This part closes the right side of a hospital cart. With y to the rear from the arm's axis and z up from the floor, its inner face passes x = 198 mm at y = −170, z = 823, leans inward 3° going up and closes in 2.5° going rearward. It covers the ends of the front shell (y = −222 at the foot), the lower part of the rear cover (y = 476, up to z = 722) and the deck, and hides a push rail's end at y = 224, z = 949 to 989. Above z = 722 the rear cover steps forward to a wall at y = 222 to 223.5. Foam strips on the panel's inner face fill the gaps to the deck (2 mm) and to the ledge of that step (1 mm). M5 threads wait behind it at (y, z) = (−40, 192), (130, 192), (340, 192), (−110, 715) and (140, 715). A 50 mm jack at y = 268 reaches x = 201 up to z = 452. It meets knocks and disinfectant; 100 a year.

At y = 268, z = 452 the inner face lies at x = 198.3 mm, so the jack would stand 2.7 mm through a flat panel. The panel therefore has a pod there, 25 mm high outside and as deep inside, which clears the jack by about 22 mm. The rest stays flat, so that its foam strips bear evenly on the deck and the ledge.

A part of about 710 x 840 mm, at 100 a year, doesn't pay for an injection mould. It is vacuum-formed in 3 mm ABS over a one-sided form, then routed and painted. Forming asks for the pod's 12° draft, its 40 mm corners and the 10 mm radius round its top. The pod's foot has a radius of 3 mm outside and 6 mm inside, since 3 mm sheet can't follow a sharp corner.

The outline runs 8 mm past that part of the rear cover and rises at the back to z = 994, to hide the rail's end. Between the two its edge lies at y = 232, 8.5 mm past the rear cover's upper wall. An edge at y = 220 would stop 2 mm short of that wall, and leave a slit about 75 mm high through which disinfectant can run in. Wall and panel still stand 1 mm apart there, as at the ledge, and no foam fills that gap yet: a third strip, 10 mm wide and 95 mm long, is asked of the foam strips' designer. Five 6 mm holes take the M5 screws with 0.5 mm of play all round.

The part in CadQuery (millimetres):

```python
"""Right panel, drawn flat: z = 0 is its inner face and z points out of the cart; x runs rearward and y up from the cart's y = -170, z = 823."""

import math
import cadquery as cq

SEAM_Y, SEAM_Z, SEAM_X = -170, 823, 198  # where deck, front shell and side meet
FRONT_LEAN, SIDE_LEAN, SIDE_TOE = 4.5, 3, 2.5
SKIRT_Z = 150
SHOULDER_Z, SHOULDER_R = 912, 75
CROWN = (45, 964)
PANEL_WALL = 3
POD_Y, POD_Z, POD_H = (176, 470), (215, 640), 28
POD_FOOT_R = 3  # outside; inside it is larger by the wall
BUSTLE_Y = 476
BUSTLE_Z = 722
BACK_Y = 222
PLATE_Z = 160
PLATE_T = 12
SHELF_Z = 690
SHELF_T = 5
TAB_HOLE = 20
TABS = ((-40, PLATE_Z + PLATE_T), (130, PLATE_Z + PLATE_T), (340, PLATE_Z + PLATE_T), (-110, SHELF_Z + SHELF_T), (140, SHELF_Z + SHELF_T))


def slope(degrees):
    return math.tan(math.radians(degrees))


def outline(points):
    """A closed outline in the XY plane. A third number at a point chamfers that corner, or rounds it if negative."""
    corners = []
    for before, point, after in zip([points[-1], *points], points, [*points[1:], points[0]]):
        here, size = cq.Vector(*point[:2]), point[2] if len(point) > 2 else 0
        back, on = (cq.Vector(*before[:2]) - here).normalized(), (cq.Vector(*after[:2]) - here).normalized()
        half = back.getAngle(on) / 2
        leg = size if size >= 0 else -size / math.tan(half)
        crest = here + (back + on).normalized() * (-size / math.sin(half) + size) if size < 0 else None
        corners.append((here + back * leg, crest, here + on * leg))
    path = cq.Workplane("XY").moveTo(corners[0][0].x, corners[0][0].y)
    for (start, crest, end), following in zip(corners, [*corners[1:], corners[0]]):
        if crest is not None:
            path = path.threePointArc(crest.toTuple()[:2], end.toTuple()[:2])
        elif (end - start).Length > 1e-6:
            path = path.lineTo(end.x, end.y)
        if (following[0] - end).Length > 1e-6:
            path = path.lineTo(following[0].x, following[0].y)
    return path.close()


def front_y(z):
    return SEAM_Y + (z - SEAM_Z) * slope(FRONT_LEAN)


def side_x(y, z):
    return SEAM_X - (y - SEAM_Y) * slope(SIDE_TOE) - (z - SEAM_Z) * slope(SIDE_LEAN)


RIGHT = cq.Plane((SEAM_X, SEAM_Y, SEAM_Z), (-slope(SIDE_TOE), 1, 0), (1, slope(SIDE_TOE), slope(SIDE_LEAN)))


def on_side(points):
    """(y, z) corners as they lie in the plane of the right side."""
    return [(*RIGHT.toLocalCoords(cq.Vector(side_x(y, z), y, z)).toTuple()[:2], *rest) for y, z, *rest in points]


SIDE_EDGE = [(280, 830, -40), (280, 994, -50), (195, 994, -150), (CROWN[0], CROWN[1] + 3, -500), (front_y(SHOULDER_Z) - 3, SHOULDER_Z + 3, -SHOULDER_R - 3), (front_y(SKIRT_Z + 8) - 3, SKIRT_Z + 8, -50)]
PANEL_CORNERS = [*SIDE_EDGE, (BUSTLE_Y + 8, SKIRT_Z + 8, -20), (BUSTLE_Y + 8, BUSTLE_Z + 8, -30), (BACK_Y + 10, BUSTLE_Z + 8, -12), (BACK_Y + 10, 815, -12)]  # the last two lap the rear cover's upper wall
POD_CORNERS = [(POD_Y[0], POD_Z[0], -40), (POD_Y[1], POD_Z[0], -40), (POD_Y[1], POD_Z[1], -40), (POD_Y[0], POD_Z[1], -40)]


def tab_place(y, z):
    return cq.Location((side_x(y, z), y, z), (0, 0, 1), SIDE_TOE)


TAB_SCREW = cq.Location((0, 0, 0), (0, 1, 0), -SIDE_LEAN) * cq.Location((0, 0, TAB_HOLE))
PANEL_SCREWS = [RIGHT.toLocalCoords(cq.Vector(*(tab_place(y, z) * TAB_SCREW).toTuple()[0])).toTuple()[:2] for y, z in TABS]


def mound(corners, height, draft_angle, edge_r, wall):
    """A drafted, rounded swelling on the side's plane; with a wall, its inside."""
    foot = outline(on_side(corners))
    if wall:
        foot = foot.offset2D(-wall / math.cos(math.radians(draft_angle)))
    return foot.extrude(height - wall, taper=draft_angle).faces(">Z").edges().fillet(edge_r - wall)


def make_right_panel():
    """Closes the side; its pod gives room to the equipment at the rear."""
    panel = (
        outline(on_side(PANEL_CORNERS))
        .extrude(PANEL_WALL)
        .union(mound(POD_CORNERS, POD_H, 12, 10, 0))
        .cut(mound(POD_CORNERS, POD_H, 12, 10, PANEL_WALL))
    )
    for k, r in ((1, POD_FOOT_R), (0, POD_FOOT_R + PANEL_WALL)):  # the pod's foot, on the panel's outer and inner face
        face = sorted(panel.faces("|Z").vals(), key=lambda f: f.Center().z)[k]
        panel = panel.newObject(face.innerWires()[0].Edges()).fillet(r)
    return panel.cut(cq.Workplane("XY").pushPoints(PANEL_SCREWS).circle(3).extrude(PANEL_WALL))


result = make_right_panel()
```
